Owners lift the dust bin out of our robot by a folding handle on its top. Please design it. All sizes are from the handle's pivot axis, with x from the bin's middle.

Two ears on the bin have their inner faces at x ±91.6 and are 2.2 thick, with 2.2 holes. Steel pins, 2 × 6 mm and knurled at one end, join handle and ears. The bin's top lies 2.3 below the axis, and the closed lid 3.3 above it. The bin's front edge is 28.5 ahead. Folded forward, the handle must lie within all that; it swings back by more than 170°. In the middle, the latch of the bin's door lies on the bin's top, 24 wide and level with the axis, from 7.7 ahead of it to the bin's rear. A recess in the bin's top, 56 wide and 3.4 deep, runs from the front edge to 3.5 ahead of the axis and lets fingers under the folded handle.

Upright, it should leave at least 15 mm for the fingers. The full bin weighs under 0.5 kg, but allow for a tug of 30 N in the middle when it sticks. Dust gets everywhere. 300,000 a year.

Only 5.6 mm lies between bin and lid, so the handle is a flat U, 4.5 thick. It leaves about 1 mm under the lid and ends 1 mm short of the bin's front edge.

The 30 N tug bends the crossbar in its own plane, so its depth there matters. A 4.4 mm edge and a thinner web together make it 10.5 deep. Taken as 3.2 thick throughout, the stress is 30 × 178 / 4 / (3.2 × 10.5² / 6) = 23 MPa, which ABS bears. But as the bar bows, the legs toe in. With 2200 MPa for ABS and 363 mm⁴ for the true section, whose middle is 22.7 from the axis, each pin would move in by 30 × 178² / (16 × 2200 × 363) × 22.7 = 1.7 mm. The pins have at most 2.2 in the ears, and play can take 0.3 of that. The 0.2 left is no more than the chamfer on a pin's end, so on the bin as it stands, with nothing inside the legs, the handle can pull out of them. Before the handle is made, the bin's designer must therefore add a stop on the bin's top inside each knuckle: its outer face at x ±86.6, 2.2 thick, 4 high and 6 long, with its middle at the axis. The legs' inner faces lie at x ±86.9, so it lets them in by only 0.3, and 1.9 of a pin's 2.2 stays in the ear. Fingers have 17 mm from bar to axis, where the latch lies, and 2.3 more to the bin on either side of it.

The legs are 4.4 wide and end in round knuckles, with 0.3 of play to each ear. The pins' knurled ends are pressed into 1.96 holes here, and their plain ends turn in the ears. The mould parts through the middle of the thickness, and two cores form the pin holes.

CAD program (FreeCAD, mm):

```python
"""Bin handle. About its pivot."""

import FreeCAD as App
import Part
from FreeCAD import Vector

SIDES = (1, -1)  # left, right
FIT = 0.04
BIN_FRONT = 21
HANDLE_Y = 49.5
BIN_EAR = (91.6, 93.8)


def block(x, y0, y1, z, r=0):
    """A block from -x to x and -z to z, its two upright edges at y0 rounded by r."""
    s = Part.makeBox(2 * x, y1 - y0, 2 * z, Vector(-x, y0, -z))
    if r:
        corners = [e for e in s.Edges
                   if abs(e.CenterOfMass.y - y0) < 1e-4 and abs(abs(e.CenterOfMass.x) - x) < 1e-4]
        s = s.makeFillet(r, corners)
    return s


half, reach = BIN_EAR[0] - 0.3, HANDLE_Y - BIN_FRONT - 1
frame = block(half, -reach, 0, 2.25, 5).cut(block(half - 4.4, -reach + 4.4, 30, 5, 2))
grip = block(half - 2, -reach + 3, -reach + 10.5, 1.6)

knuckles = []
for side in SIDES:
    # knuckle, 0.3 outboard of the stop that the bin needs
    x = side * half
    low, top, high = Vector(x, 0, -2.25), Vector(x, 2.25, 0), Vector(x, 0, 2.25)
    outline = Part.Wire([Part.Arc(low, top, high).toShape(), Part.makeLine(high, low)])
    knuckles.append(Part.Face(outline).extrude(Vector(-side * 4.4, 0, 0)))

handle = frame.multiFuse([grip] + knuckles).removeSplitter()
pivot = Part.makeCylinder((2 - FIT) / 2, 2 * half + 2, Vector(-half - 1, 0, 0), Vector(1, 0, 0))

result = handle.cut(pivot).removeSplitter()
Part.show(result)
```
